- The piece ties a jack's nut to the thin deck of a machine base.
- Nut: a steel cylinder, 40 mm in diameter, upright through the deck. Its axis is the datum.
- Deck: 5 mm steel, with a 40.25 mm hole for the nut. The piece lies on top of it.
- A beam crosses above and holds the nut too. Its opening leaves 350 mm in length, centred on the axis, and 40 mm in height. Across the beam, 50 mm are free to each side.
- Load: up to 6 kN upward at the nut, shared with the beam.
- Yearly need: 80. Rain and road dirt reach it.

The jack pushes the nut up, so this plate is pulled away from the deck and only its joint holds it down. That calls for weldable steel and plenty of weld: S235 plate, 10 mm thick, cut by laser and left flat.

At 150 x 80 mm its edge is about 450 mm long, against 126 mm round the nut. The thin deck therefore takes the force over more than three times the length.

Two 18 mm holes, 38 mm to each side of the axis, are for plug welds. They hold the plate down close to the nut, while the short edges are 75 mm away. A plug weld needs a hole at least 8 mm wider than the plate is thick: 10 mm holes would be 8 mm too narrow for the arc to fuse the deck surely at the bottom. At 18 mm, 8.9 mm of steel is left to the middle hole. The middle hole is 40.25 mm, which lets the nut slide in before welding. Corners are rounded to 5 mm so the weld can run round them.

The model, in CadQuery:

```python
"""Jack plate."""

import cadquery as cq

JACK_HOLE = 40.25
BRIDGE = 80
JACK_PLATE_L, JACK_PLATE_T, PLUG_WELD, PLUG_WELD_SPAN = 150, 10, 18, 76  # a plug weld's hole is at least 8 mm wider than the plate is thick
PAD_R = 5

plate = (
    cq.Workplane("XY")
    .box(JACK_PLATE_L, BRIDGE, JACK_PLATE_T, centered=(True, True, False))
    .edges("|Z")
    .fillet(PAD_R)
    .faces(">Z")
    .workplane(origin=(0, 0, 0))
    .hole(JACK_HOLE)
    .faces(">Z")
    .workplane(origin=(0, 0, 0))
    .rarray(PLUG_WELD_SPAN, 1, 2, 1)
    .hole(PLUG_WELD)
)

result = plate
```
